- Keeps a spray tank's screw cap from being lost: a strap joins the cap to this part, which stays on the filler neck.
- Datum: the neck's axis, and the top of the closed cap, measured downward.
- Neck 96 mm across, with one turn of moulded thread, 98.6 over its crest, ending 20 mm down. The cap's skirt, 120 across, ends at 22 mm; the tank's shoulder begins at 48 mm.
- The strap's end is 12 mm wide and hangs on a steel pin, 3 x 20 mm, lying square to the radius, 63.5 mm from the axis and 34 mm down. The pin must not work out.
- It has to follow the cap round as it is unscrewed, and go on over the finished neck.
- Crop chemicals, sun, tugs by hand. 3,000 a year.

A closed ring cannot be unhooked, but it has to pass a 98.6 mm thread and then stay below it. Moulded in TPU with a bore of 96.6 mm, it stretches 2% to go on. On the 96 mm neck it then turns freely, and the thread keeps it there.

It is 14 mm high, from 30 to 44 mm below the cap's top, so it clears both skirt and shoulder and can rise as the cap does. The wall is about 3.3 mm.

Two lugs, 4 mm thick, stand 12.6 mm apart and leave the strap 0.3 mm a side. Their pin hole is 2.7 mm for the 3 mm pin: the soft material grips it, with no head or clip. Two slides form the hole in the mould.

The model, in build123d:

```python
"""Tether ring."""

import math
from functools import cache
from build123d import *

FINE_DRAFT = 0.6
CAP_D = 120
NECK_D = 96
X = Vector(1, 0, 0)
Z = Vector(0, 0, 1)
ADD = Mode.ADD
CUT = Mode.SUBTRACT
SIDES = (1, -1)


def tan(degrees):
    return math.tan(math.radians(degrees))


def level(z):
    return Plane.XY.offset(z)


def turned(profile, plane=Plane.XY, mode=ADD):
    """Revolves (radius, height) points about the plane's normal."""
    with BuildSketch(Plane(plane.origin, plane.x_dir, -plane.y_dir)) as section:
        Polygon(*profile, align=None)
    revolve(section.sketch, Axis(plane.origin, plane.z_dir), mode=mode)


def rod(at, along, d, length, draft=0, mode=ADD):
    turned([(0, 0), (d / 2, 0), (d / 2 - length * tan(draft), length), (0, length)], Plane(at, z_dir=along), mode)


def hole(at, along, d, depth, draft=0):
    rod(at, along, d, depth, draft, CUT)


def corner_ways(corners):
    """Each corner's point, the ways in and out, and the angle between them."""
    points = [Vector(c[0], c[1]) for c in corners]
    ways = [(q - p).normalized() for p, q in zip(points, points[1:] + points[:1])]
    return [(p, a, b, math.atan2(a.cross(b).Z, a.dot(b))) for p, a, b in zip(points, ways[-1:] + ways, ways)]


def shrunk(corners, inset):
    """An outline's (x, y, radius) corners, moved inward."""
    found, moved = corner_ways(corners), []
    hand = math.copysign(1, sum(turn for *_, turn in found))
    for corner, (p, a, b, turn) in zip(corners, found):
        p = p + Z.cross(a + b).normalized() * (hand * inset / math.cos(turn / 2))
        moved.append((p.X, p.Y, corner[2] - inset * hand * math.copysign(1, turn) if len(corner) > 2 and corner[2] else 0))
    return moved


def contour(corners, inset=0):
    """A closed wire through (x, y) or (x, y, radius) corners, moved inward by inset."""
    corners, bends = shrunk(corners, inset), []
    for (_, _, r), (p, a, b, turn) in zip(corners, corner_ways(corners)):
        run = r * abs(math.tan(turn / 2))
        bends.append((p - a * run, p + (b - a).normalized() * (r / math.cos(turn / 2) - r), p + b * run) if r else (p,))
    edges = []
    for bend, following in zip(bends, bends[1:] + bends[:1]):
        edges += [Edge.make_three_point_arc(*bend)] if len(bend) > 1 else []
        edges += [Edge.make_line(bend[-1], following[0])] if (bend[-1] - following[0]).length > 1e-6 else []
    return Wire(edges)


def pad(corners, plane, height, draft=0, mode=ADD, both=False, inset=0):
    """Extrudes an outline from the plane; with draft it narrows on the way."""
    heights = (-height, 0, height) if both else (0, height)
    if draft:
        add(Solid.make_loft([plane.offset(h) * contour(corners, inset + abs(h) * tan(draft)) for h in heights], ruled=True), mode=mode)
    else:
        extrude(plane.offset(heights[0]) * Face(contour(corners, inset)), height - heights[0], dir=plane.z_dir, mode=mode)


def rect(x0, y0, x1, y1, r=0):
    return [(x0, y0, r), (x1, y0, r), (x1, y1, r), (x0, y1, r)]


def oblong(length, width, r=0, x=0, y=0):
    return rect(x - length / 2, y - width / 2, x + length / 2, y + width / 2, r)


STRAP_PIN, PIN_SEAT, RING_LOW, RING_HIGH = (-CAP_D / 2 - 3.5, -34), 2.7, -44, -30


@cache
def make_tether_ring():
    """Loose on the neck: it turns and rises with the cap, and the neck's thread keeps it on."""
    bore = NECK_D / 2 + 0.3
    with BuildPart() as part:
        turned([(bore + 0.15, RING_LOW), (bore + 3.5, RING_LOW), (bore + 3.3, RING_HIGH), (bore, RING_HIGH)])
        for side in SIDES:
            pad(oblong(4, 17, 1, side * 8.3, -NECK_D / 2 - 10), level(RING_LOW), RING_HIGH - RING_LOW, FINE_DRAFT)
        hole((-12, *STRAP_PIN), X, PIN_SEAT, 24)
    return part.part


result = make_tether_ring()
```
